Background: an underwater vehicle needs lift high up, around and above its electronics housing.

Datum: housing axis; x out, y aft of the vehicle's middle, z up, in mm.

- Housing: 165.1 diameter; must slide forward freely.
- Side plates at x ±185. Front frame ends at y -205; a stern bracket lies within x ±32, from y 191 aft.
- Rear frame, y 93 to 108: arms up to z 54, ring of 101 radius.
- Two beams, undersides at z 90, centred on y -201 and 209. Metal channels 47.6 wide straddle them down to z 94. The float pushes up on these beams.
- Deck plates at z 110, with screws at ±129/-124, ±129/40, ±48/70 and ±100/154.
- Side blocks are bonded beneath, tops at z 26.
- Upright thrusters at ±132/-56 blow a 78 mm jet upward.
- Fingers need 35 inside each side plate, y -104 to -4.
- 300 m depth; 30 a year.

Rigid closed-cell foam of a grade for 300 m is milled dry from one block, first from above, then from below. The block is 84 mm high and fills most of the room between the side blocks and the deck, with 0.5 mm play at the side plates and an open bay along the middle.

A trough of 83.35 mm radius leaves 0.8 mm round the housing, so the tube slides without rubbing the foam. Rebates at both ends let the foam reach under the beams, which take its lift over a broad face instead of through the deck screws.

Each thruster has an 84 mm well, 3 mm clear of its jet all round. Around it the underside is raised to z 63 to give the water room to turn. The well opens into the finger space, so one cut-out serves both.

Another step to z 63 clears the rear frame's arms by 9 mm. The frame's ring stands higher than that near the middle, so from there aft the foam is left as two wings, 80 mm off the centreline.

CAD program (CadQuery, mm):

```python
"""Main float. Hangs from the deck plates, clear of the main housing; in water it bears on the top beams. z = 0 is its underside."""

import math
import cadquery as cq

SIDES = (1, -1)
PILOT = {2.2: 1.7, 2.9: 2.3, 4.2: 3}  # pilot holes of tapping screws
LENGTH, WIDTH, HEIGHT = 640, 410, 375
MID_Y = -56  # centre of thrust, under the carrying handles
HULL_Z = 229
FRONT_Y = -220  # outer face of the front frame
REAR_Y = 2 * MID_Y - FRONT_Y
PLATE_T = 20
INNER_X = WIDTH / 2 - PLATE_T
FRAME_T = 15
SEAT_PLAY = 0.8
BEAM_W = 36
BEAM_T = 20
BEAM_Z = 319
FRONT_BEAM_Y, REAR_BEAM_Y = -219, 227  # outer faces
TOP_Z = BEAM_Z + BEAM_T
BAR_W = 47.625
DECK_FOAM_HOLES = [(129, -124), (129, 40), (48, 70), (100, 154)]
FOAM_PILOT_DEPTH = 20
FLOAT_PLAY, FLOAT_Z, FLOAT_R = 0.5, 255, 10
BAY_X, BAY_Y, CHANNEL_X, WING_X, WING_Z = 68, (-104, -46), 28, 80, 292
WELL_D, FLOAT_STEPS_Y = 84, [(BAY_Y[0] - 2, 0), (88, 118)]
HAND_X, HAND_Y = 150, (-108, 0)  # room for the fingers behind each carrying handle
HULL_D = 165.1
PAD_H = 53
HEAVE_X = INNER_X - PAD_H


def blind_hole(d, depth):
    """A drilled hole with its point, from z = 0 down."""
    return (
        cq.Workplane("XZ")
        .polyline([(0, 2), (d / 2, 2), (d / 2, -depth), (0, -depth - 0.3 * d)])
        .close()
        .revolve(360, (0, 0), (0, 1))
    )


BEAMS_Y = (FRONT_BEAM_Y + BEAM_W / 2, REAR_BEAM_Y - BEAM_W / 2)
WING_Y = REAR_Y - FRAME_T - FLOAT_PLAY


def well(height):
    """A heave thruster's well, open to the hand room behind the carrying handle."""
    hand_room = (
        cq.Workplane("XY", origin=(HAND_X, HAND_Y[0], 0))
        .box(WIDTH / 2 - HAND_X, HAND_Y[1] - HAND_Y[0], height, centered=False)
        .edges("|Z")
        .fillet(FLOAT_R)
    )
    bore = cq.Workplane("XY", origin=(HEAVE_X, MID_Y, 0)).circle(WELL_D / 2).extrude(height)
    return (
        hand_room.union(bore)
        .edges("|Z")
        .filter(lambda e: abs(math.hypot(e.Center().x - HEAVE_X, e.Center().y - MID_Y) - WELL_D / 2) < 1e-3)
        .fillet(2)
    )


FLOAT_Y = (FRONT_Y + FRAME_T + FLOAT_PLAY, REAR_BEAM_Y - BEAM_W / 2 - 2)
REBATES_Y = (BEAMS_Y[0] + BAR_W / 2 + FLOAT_PLAY, BEAMS_Y[1] - BAR_W / 2 - FLOAT_PLAY)
TROUGH_R = HULL_D / 2 + SEAT_PLAY
FLOAT_PILOTS = [(s * x, y) for s in SIDES for x, y in DECK_FOAM_HOLES]


def float_block(height):
    right = [(INNER_X - FLOAT_PLAY, FLOAT_Y[0]), (INNER_X - FLOAT_PLAY, FLOAT_Y[1]), (WING_X, FLOAT_Y[1]), (WING_X, WING_Y),
             (CHANNEL_X, WING_Y), (CHANNEL_X, BAY_Y[1]), (BAY_X, BAY_Y[1]), (BAY_X, BAY_Y[0])]
    right_well = well(height)
    return (
        cq.Workplane("XY")
        .polyline(right + [(-x, y) for x, y in reversed(right)])
        .close()
        .extrude(height)
        .edges("|Z")
        .fillet(FLOAT_R)
        .cut(right_well)
        .cut(right_well.mirror("YZ"))
        .edges("|Z")
        .filter(lambda e: abs(e.Center().x) > INNER_X - 1 and round(e.Center().y) in HAND_Y)
        .fillet(5)
    )


foam = float_block(TOP_Z - FLOAT_Z)

for y in (REBATES_Y[0] - BEAM_W, REBATES_Y[1]):
    rebate = cq.Workplane("XY").box(WIDTH, BEAM_W, 2 * BEAM_T, centered=(True, False, False))
    foam = foam.cut(rebate.translate((0, y, BEAM_Z - FLOAT_Z)))

for start, end in FLOAT_STEPS_Y:  # thinner over the heave thrusters and the rear frame
    step = cq.Workplane("XY").box(WIDTH, end - start, HEIGHT, centered=(True, False, False))
    foam = foam.cut(step.translate((0, start, WING_Z - FLOAT_Z - HEIGHT)))

trough = cq.Workplane("XZ", origin=(0, 0, HULL_Z - FLOAT_Z)).circle(TROUGH_R).extrude(LENGTH / 2, both=True)
foam = foam.cut(trough)

pilot = blind_hole(PILOT[4.2], FOAM_PILOT_DEPTH)
for x, y in FLOAT_PILOTS:
    foam = foam.cut(pilot.translate((x, y, TOP_Z - FLOAT_Z)))

result = foam
```
